We need a tyre for the driven wheels of a small indoor robot car, 40,000 a year.

The rim is finished. Its barrel is 49.4 mm across, between two flanges that are 51.6 mm across, 1.2 mm thick and 21 mm apart inside.

Requirements:
1. 66 mm outside diameter, which sets the axle's height.
2. A fixed deck edge stands 15 mm inboard of the wheel's middle. Keep 2 mm from it.
3. Carry 6 N without going flat. There is no air pressure.
4. Drive with up to 2.4 N at the tread on hard, dry floors.
5. Go on by hand without glue, and neither turn on the rim nor climb off it.

Grip without glue comes from stretch. The beads are moulded 48.4 mm inside, 2% under the barrel. They are 1.8 mm wide and lie behind flanges 1.1 mm high, so the tyre cannot walk off sideways.

Natural rubber grips hard floors and stretches easily over the flanges. The section is hollow with 2.2 mm walls, which saves rubber and lets the tyre flex. The load is only 6 N, so the walls carry it without air.

The tyre is compression moulded round a loose core and peeled off it through the 17.4 mm gap between the beads.

It is 25 mm wide, 25.05 mm over the fine ridges where its sidewalls round off, and so clears the deck by more than 2 mm. The tread has 25 pitches of blocks 0.7 mm high: slanted ones in the middle, square ones on the shoulders. The two sides are half a pitch apart, so the blocks of one side bridge the gaps of the other as the wheel rolls.

The model, in build123d:

```python
"""Tyre."""

from math import radians, tan
from build123d import *

TYRE_D = 66
TYRE_W = 25
RIM_D = 51.6
RIM_W = 23.4
FLANGE_T = 1.2
BARREL_D = 49.4
TREAD_DEPTH, SHOULDER_R, TYRE_WALL = 0.7, 4, 2.2
BEAD_W, BEAD_H, BEAD_STRETCH = 1.8, 2.4, 1  # the beads are moulded 2% under the barrel, and lie behind its flanges
TREAD_PITCHES, BLOCK_L, BLOCK_SLANT, BLOCK_SPAN, SHOULDER_BLOCK_SPAN = 25, 5.6, -24, (1, 5.6), (7.5, 11.8)
SEAM_W, SEAM_H, SIDE_RING_R = 0.4, 0.2, 28.4  # fine ridges round the middle of the tread and round each sidewall


def tyre_section(sunk, side, corner):
    """Half the tyre's solid section, out to a crown that lies so far under the tread and to that sidewall."""
    with BuildSketch() as section:
        Circle(TYRE_D / 2 - sunk)
        with Locations((BARREL_D / 2 - BEAD_STRETCH / 2, 0)):
            Rectangle(TYRE_D, 2 * side, align=(Align.MIN, Align.CENTER), mode=Mode.INTERSECT)
        fillet([v for v in section.vertices().group_by(Axis.X)[1] if abs(v.Y) > 1], corner)
    return section.sketch


def tyre_room():
    """The section of the air inside the tyre, with the gap between its beads."""
    bead = RIM_W / 2 - FLANGE_T - BEAD_W
    with BuildSketch() as room:
        add(tyre_section(TREAD_DEPTH + TYRE_WALL, TYRE_W / 2 - TYRE_WALL, SHOULDER_R - TYRE_WALL))
        with Locations((BARREL_D / 2 + BEAD_H, 0)):
            Rectangle(TYRE_D, TYRE_D, align=(Align.MAX, Align.CENTER), mode=Mode.SUBTRACT)
            Rectangle(2 * BEAD_H, 2 * bead, align=(Align.MAX, Align.CENTER))
        behind = room.vertices().group_by(Axis.Y)
        fillet(behind[0] + behind[-1], 0.5)
    return room.sketch


half_pitch = 180 / TREAD_PITCHES
with BuildPart() as envelope:
    with BuildSketch(Plane.XZ):
        add(tyre_section(0, TYRE_W / 2 + 0.3, SHOULDER_R + TREAD_DEPTH))
        add(tyre_section(TREAD_DEPTH + 0.5, TYRE_W / 2 - 0.4, SHOULDER_R), mode=Mode.SUBTRACT)
    revolve(axis=Axis.Z)
# One pitch of tread: on each side a slanted block and a square shoulder block, the sides half a pitch apart
blocks = []
for side, turn in ((1, 0), (-1, half_pitch)):
    near, far = BLOCK_SPAN
    slant = (far - near) * tan(radians(BLOCK_SLANT)) / 2
    with BuildPart() as pair:
        with BuildSketch(Plane.YZ.offset(TYRE_D / 2 - 8)):
            Polygon((slant - BLOCK_L / 2, side * near), (slant + BLOCK_L / 2, side * near), (BLOCK_L / 2 - slant, side * far),
                    (-BLOCK_L / 2 - slant, side * far), align=None)
            with Locations((-slant, side * sum(SHOULDER_BLOCK_SPAN) / 2)):
                Rectangle(BLOCK_L, SHOULDER_BLOCK_SPAN[1] - SHOULDER_BLOCK_SPAN[0])
        extrude(amount=9, dir=(1, 0, 0))
        add(envelope.part, mode=Mode.INTERSECT)
    blocks += [Rot(0, 0, turn) * block for block in pair.solids()]
with BuildPart() as tyre:
    with BuildSketch(Plane.XZ):
        # The ridges, then the carcass
        with Locations((SIDE_RING_R, 0)):
            Rectangle(SEAM_W, 2 * TYRE_W)
            Rectangle(TYRE_D, SEAM_W, align=(Align.MIN, Align.CENTER))
        add(tyre_section(TREAD_DEPTH - SEAM_H, TYRE_W / 2 + SEAM_H, SHOULDER_R + SEAM_H), mode=Mode.INTERSECT)
        add(tyre_section(TREAD_DEPTH, TYRE_W / 2, SHOULDER_R))
        add(tyre_room(), mode=Mode.SUBTRACT)
        with Locations((RIM_D / 2, 0)), GridLocations(0, RIM_W - 2 * FLANGE_T + TYRE_W / 4, 1, 2):
            Rectangle(RIM_D / 4, TYRE_W / 4, align=(Align.MAX, Align.CENTER), mode=Mode.SUBTRACT)
    revolve(axis=Axis.Z)
    with PolarLocations(0, TREAD_PITCHES):
        add(blocks)

result = tyre.part
```
